The robot charges itself by backing against a dock with two spring contacts. This part carries the two copper strips that they touch, on the outside of a painted steel plate. Voltage is 43 V, current 6.5 A; the strips must stay insulated from the plate and from each other.

From the part's centre: the strips lie lengthwise at 12 above and below. Each is 90 by 16 by 6 with round ends and must stand at least 3 proud so the dock reaches it. Each is held by two countersunk M4x25 screws at ±28, with nuts at the back that also take the leads. The steel plate, 2 thick, has an opening of 84 by 46 behind you for those nuts, and two 4.5 mm holes at ±56 on the centreline for M4x12 screws from inside. Contacts scrape at every docking, several times a day, for 300 robots a year.

The part has to insulate, hold its shape and machine well, so it is milled from 12 mm acetal plate. For 300 a year a mould would not pay.

At 130 by 56 it covers the plate's opening and reaches past the two fixing holes. Those get M4 threads in the acetal. The screws come through 2 mm of steel and have 10 mm of thread to hold in, which suits a soft material.

Each strip lies in a groove 2 mm deep, with 0.4 mm of play over its length and width. The groove's walls take the scraping force, so the screws only clamp. The strips stand 4 mm proud, and 7.6 mm of acetal is left between the grooves.

Four 4.5 mm holes take the strips' screws. These and their nuts pass through the plate's opening and touch no steel. The corners are rounded 8.

CAD program (CadQuery, mm):

```python
"""Charging block."""

import cadquery as cq

BLOCK_W = 130
BLOCK_H = 56
BLOCK_T = 12
BLOCK_R = 8
BLOCK_SCREW = 56
STRIP_L = 90
STRIP_W = 16
STRIP_SUNK = 2
STRIP_SCREW = (28, 12)
STRIP_PLAY = 0.4
CLEAR = {3: 3.4, 4: 4.5, 5: 5.5, 6: 6.6, 8: 9, 10: 11}


block = (
    cq.Workplane("XY")
    .box(BLOCK_W, BLOCK_H, BLOCK_T, centered=(True, True, False))
    .edges("|Z")
    .fillet(BLOCK_R)
    .faces(">Z")
    .workplane(origin=(0, 0, BLOCK_T))
    .rarray(2 * STRIP_SCREW[0], 2 * STRIP_SCREW[1], 2, 2)
    .hole(CLEAR[4])
    .faces(">Z")
    .workplane(origin=(0, 0, BLOCK_T))
    .pushPoints([(-BLOCK_SCREW, 0), (BLOCK_SCREW, 0)])
    .hole(4)
    .faces(">Z")
    .workplane(origin=(0, 0, BLOCK_T))
    .pushPoints([(0, -STRIP_SCREW[1]), (0, STRIP_SCREW[1])])
    .slot2D(STRIP_L + STRIP_PLAY, STRIP_W + STRIP_PLAY)
    .cutBlind(-STRIP_SUNK)
)

result = block
```
